When a 13 kg battery slides into its bay in a drone, two pins must line it up before it reaches its electrical connector, and then hold its inner end steady. They stand 160 mm apart on a 2 mm sheet wall and are each held by an M5x12 screw from behind; measured from that wall's face, the battery's front stops at 1 mm, its 12.6 mm holes end at 33 mm, and the connector's nose reaches out to 17 mm. A 6 g jolt puts about 190 N across each pin. Packs are changed after every flight, outdoors, and 400 pins are needed a year.

The pins are rubbed at every change of pack, often wet, so they are stainless, turned from 303 bar because it cuts freely.

A 12 mm pin leaves 0.3 mm all round in the battery's hole. It is 32 mm long, 1 mm short of the hole's end. The last 8 mm taper to 6 mm, so the pack may arrive about 3 mm off and still find it. The full diameter reaches 24 mm from the wall, 7 mm past the connector's nose, so the pack is already in line when the two meet.

The foot has a blind M5 thread 12 mm deep; the screw uses 10 mm of it after the sheet. The 190 N is light work for a steel pin of this size.

CAD program (build123d, mm):

```python
"""Guide pin."""

from collections import namedtuple
from build123d import *

PITCH = {2.5: 0.45, 3: 0.5, 4: 0.7, 5: 0.8, 6: 1, 8: 1.25}
LEAD_IN = 0.5
GUIDE_PIN = (12, 32)
GUIDE_TAPER = (6, 8)
GUIDE_THREAD = 12
LOW = (Align.CENTER, Align.CENTER, Align.MIN)
UP = (0, 0, 1)
CUT = Mode.SUBTRACT


def facing(point, way):
    """A place whose z axis points that way."""
    return Plane(point, z_dir=way).location


Bore = namedtuple("Bore", "at along d depth kind")  # kind: plain (through), pocket, reamed, tapped (through) or blind (tapped)


def bores(points, along, d, depth, kind="plain"):
    return [Bore(point, along, d, depth, kind) for point in points]


def drill(table):
    """Cuts a table of holes; under a blind thread the pilot runs three pitches on."""
    for hole in table:
        with Locations(facing(hole.at, hole.along)):
            Cylinder(hole.d / 2, hole.depth, align=LOW, mode=CUT)
            if hole.kind == "blind":
                Cylinder((hole.d - PITCH[hole.d]) / 2, hole.depth + 3 * PITCH[hole.d], align=LOW, mode=CUT)
            if hole.kind == "pocket":
                with Locations((0, 0, hole.depth)):
                    Cone(hole.d / 2, 0, 0.3 * hole.d, align=LOW, mode=CUT)


def turned(points):
    with BuildSketch(Plane.XZ) as section:
        Polygon(*points, align=None)
    revolve(section.sketch, Axis.Z)


(d, long), (tip, taper) = GUIDE_PIN, GUIDE_TAPER
with BuildPart() as pin:
    turned([(0, 0), (d / 2 - LEAD_IN, 0), (d / 2, LEAD_IN), (d / 2, long - taper), (tip / 2, long), (0, long)])
    drill(bores([(0, 0, 0)], UP, 5, GUIDE_THREAD, "blind"))

result = pin.part
```
